In this servo saver, a steering arm sits on a cam and climbs it when a wheel is struck. Design the lower half, which turns with the output shaft. Heights in mm count from the shaft's end face.

The steel shaft has a 20-tooth spline, 4.8 over 4.2, from −2.0 to 0; there may be no play on it. A fixed collar, 9.2 across, ends at −2.2. A screw with a 2.0 shoulder seats on the shaft's end and must not touch this part.

The arm above is 8.9 across. Its underside is a V with 45° flanks that would meet at 6.0, the root rounded to 1.8, running square to the arm. A round cup on the arm, 7.2 across, hangs down to 1.05 and needs guiding sideways. A spring presses the arm down with 35 to 50 N. Torque peaks at 0.37 N m. Greased, dusty; 200,000 a year.

Glass-filled nylon slides well on a greased cam and stands repeated knocks. The part moulds without slides: the cam faces up, the spline down.

The two lobes follow the arm's 45° flanks. Their crest is rounded to 2.0 mm against the arm's 1.8. That leaves 0.08 mm at the top, so the flanks carry the load and the arm seats without play.

Between the lobes, a well 7.35 mm across guides the cup and leaves it 0.25 mm off the floor. The walls that form the lobes are 0.7 to 0.8 mm thick.

The spline's socket is 0.02 mm tight. At 0.37 N m its 20 flanks see roughly 20 MPa. The 0.8 mm floor above it rests on the shaft's end, and a 2.2 mm hole clears the screw's shoulder. The foot is a ring 9.3 mm across and 2 mm high. It backs up the press fit and covers the collar with a gap of 0.3 mm.

CAD program (CadQuery, mm):

```python
"""Cam hub. Its origin lies on the shaft's axis in the foot's underside, 1.9 below the shaft's end face, with the cam up.
The constants HUB_Z, WELL_Z, SPLINE_TOP and CAM_APEX count from the servo's bottom face, where the shaft's end face is at 31.6."""

import math
import cadquery as cq

DRAFT = 0.6
LEAD_IN, INSIDE_R = 0.3, 0.2
SPLINE_TEETH, SPLINE_D, SPLINE_ROOT, SPLINE_GRIP, SPLINE_TOP = 20, 4.8, 4.2, 0.02, 31.6
HUB_Z, HUB_D, FLANGE_D, FLANGE_H = 29.7, 8.9, 9.3, 2.0
CAM_APEX = 37.6
CAM_ANGLE = 45
CREST_R = 2.0
WELL_D, WELL_Z = 7.35, 32.4  # well of the hub
SAVER_CLEAR = 2.2


def tan(angle):
    return math.tan(math.radians(angle))


def turned(points):
    """A solid of revolution about the Z axis, from (radius, z) points."""
    return cq.Workplane("XZ").polyline(points).close().revolve(360, (0, 0, 0), (0, 1, 0))


def seat(d, mouth, floor, taper=0.0, lead_in=LEAD_IN):
    """A blind bore with a lead-in at its mouth; d holds at the floor."""
    way = math.copysign(1, floor - mouth)
    r = d / 2 + abs(floor - mouth) * tan(taper)
    return turned([(0, mouth), (r + lead_in, mouth), (r, mouth + way * lead_in), (d / 2, floor), (0, floor)])


def spline_outline(play=0.0):
    """The output's serration, with flat crests and roots."""
    step = 2 * math.pi / SPLINE_TEETH
    corners = [(SPLINE_ROOT, -0.38), (SPLINE_D, -0.12), (SPLINE_D, 0.12), (SPLINE_ROOT, 0.38)]
    points = [
        ((d + play) / 2 * math.cos((k + part) * step), (d + play) / 2 * math.sin((k + part) * step))
        for k in range(SPLINE_TEETH)
        for d, part in corners
    ]
    return cq.Workplane("XY").polyline(points).close()


def cam_wedge(radius, base):
    """The V of the cam, with a rounded crest, for a piece whose origin lies at the height base."""
    half, apex = HUB_D, CAM_APEX - base
    foot = apex - half * tan(CAM_ANGLE)
    return (
        cq.Workplane("XZ")
        .polyline([(-half, foot), (half, foot), (0, apex)])
        .close()
        .extrude(half, both=True)
        .edges(">Z")
        .fillet(radius)
    )


socket, well, apex = (z - HUB_Z for z in (SPLINE_TOP, WELL_Z, CAM_APEX))

body = turned([
    (0, 0),
    (FLANGE_D / 2, 0),
    (FLANGE_D / 2 - 0.03, FLANGE_H),
    (HUB_D / 2, FLANGE_H),
    (HUB_D / 2 - (apex - FLANGE_H) * tan(DRAFT), apex),
    (0, apex),
])
spline_lead_in = turned([(0, 0), (SPLINE_D / 2 + LEAD_IN, 0), (SPLINE_ROOT / 2 - 0.1, 0.5), (0, 0.5)])

result = (
    body.intersect(cam_wedge(CREST_R, HUB_Z))
    .cut(seat(WELL_D, apex, well, taper=DRAFT).faces("<Z").edges().fillet(INSIDE_R))
    .cut(spline_outline(-SPLINE_GRIP).extrude(socket))
    .cut(spline_lead_in)
    .cut(seat(SAVER_CLEAR, socket, well, taper=DRAFT, lead_in=0.05))
)
```
